Each robot hand carries a small camera that films its own fingertips. Please design its holder.

It goes on the end face of the gripper's servo. Datum is the hand's roof line in that face, at mid width. The face is 28 mm wide and rises 34 mm above the roof; below the roof a pad 34 mm wide continues it, flush, for 14 mm. The servo offers M2.5 threads, 8 mm deep, on a 14 mm circle centred 17 mm up, at 45 degrees to the vertical.

The camera is a barrel, 16 mm across and 22 mm long, that looks straight down. Its lead, 3 mm thick, leaves the top with a USB Type-C plug that needs a 14 mm hole. The fingertips are 114 mm below the roof and 35 mm behind the face. A cuff overhangs the holder 43 mm above the roof. No load but knocks. 40 a year, indoors.

The holder is one printed ABS block, 34 mm wide and 24 mm deep, from 38 mm above the roof to 18 mm below it. It lies against servo and pad together, so a knock from the front is borne by both. The two front corners are rounded to 11 mm.

The barrel's axis is 12 mm out from the face. A 16.2 mm bore takes it from below for 20 mm, up to a shoulder, and it is glued there with 2 mm showing. The lens then sits 94 mm above the tips and 47 mm off them, so they appear 27 degrees from its axis.

Above the shoulder the bore goes on at 14.5 mm and meets a 15 mm cross hole, through which the lead leaves sideways, to the left on one hand and to the right on the other. The plug cannot get out that way: the corner lets through a stiff length of 20 mm at most, and a Type-C plug with its moulding is about 25 mm long. So each side has a slot, 4 mm wide, from the cross hole down to the lower edge; the lead slips in as the barrel goes up, and the plug stays outside. The slots leave the lower front hanging from the 4.5 mm wall in front of the cross hole; the glued barrel ties it to the back, and passes a knock on. A notch, 9 mm wide, opens the bore in front.

Two M2.5 screws use the servo's upper pair of threads. Their heads sink through 5.6 mm holes onto a 4 mm web. It prints standing on its top, without supports.

The part in FreeCAD (millimetres):

```python
"""Camera hood. The hand's roof is z = 0, with z up; the servo's end face lies at y = -35, and the front is toward -y."""

import math
import FreeCAD as App
import Part
from FreeCAD import Vector


def circle_of(diameter, count, first=45):
    angles = [math.radians(first + 360 * k / count) for k in range(count)]
    return [(diameter / 2 * math.cos(a), diameter / 2 * math.sin(a)) for a in angles]


CLEAR = {2.5: 2.9, 3: 3.4, 4: 4.5, 5: 5.5, 6: 6.6, 8: 9}  # ISO 273, medium
SMALL_TAIL, SMALL_HIGH, SMALL_CIRCLE, SMALL_COUNT = 35, 34, 14, 4
HOOD, HAND_CAMERA, HOOD_NOTCH, PLUG_WAY = (34, 24, 38, -18), (16, 22), (9, 14), 15  # wide, deep, top, bottom; the camera's barrel; the notch, wide and high; a hole that a camera's plug passes
LEAD_SLOT = 4  # wide; the lead is 3 thick
X = Vector(1, 0, 0)
Y = Vector(0, 1, 0)


def block(xs, ys, zs):
    """A box between two values of x, of y and of z."""
    size = [abs(v[1] - v[0]) for v in (xs, ys, zs)]
    return Part.makeBox(*size, Vector(min(xs), min(ys), min(zs)))


def span(width):
    return -width / 2, width / 2


HOOD_FACE = Vector(0, -SMALL_TAIL - 4, SMALL_HIGH / 2)
HAND_CAMERA_Y, HOOD_WAY_Z = -SMALL_TAIL - HOOD[1] / 2, 10

width, depth, top, bottom = HOOD
front = -SMALL_TAIL - depth
hood = block(span(width), (-SMALL_TAIL, front), (top, bottom))
front_corners = [e for e in hood.Edges
                 if abs(e.CenterOfMass.y - front) < 0.01 and e.BoundBox.ZLength > top - bottom - 0.01]
hood = hood.makeFillet(11, front_corners)

base = Vector(0, HAND_CAMERA_Y, bottom)
cuts = [
    Part.makeCylinder((HAND_CAMERA[0] + 0.2) / 2, HAND_CAMERA[1] - 2, base),
    Part.makeCylinder((PLUG_WAY - 0.5) / 2, HOOD_WAY_Z - bottom, base),
    Part.makeCylinder(PLUG_WAY / 2, 2 * width, Vector(width, HAND_CAMERA_Y, HOOD_WAY_Z), -X),
    block(span(width), (HAND_CAMERA_Y - LEAD_SLOT / 2, HAND_CAMERA_Y + LEAD_SLOT / 2), (bottom, HOOD_WAY_Z)),  # the lead slips in on either side, as its plug cannot turn the corner
    block(span(HOOD_NOTCH[0]), (HAND_CAMERA_Y, front), (bottom, bottom + HOOD_NOTCH[1])),
]
for x, z in circle_of(SMALL_CIRCLE, SMALL_COUNT)[:2]:
    seat = HOOD_FACE + Vector(x, 0, z)
    cuts.append(Part.makeCylinder(CLEAR[2.5] / 2, 4, seat, Y))
    cuts.append(Part.makeCylinder(5.6 / 2, depth, seat, -Y))

for tool in cuts:
    hood = hood.cut(tool)

result = hood.removeSplitter()
Part.show(result)
```
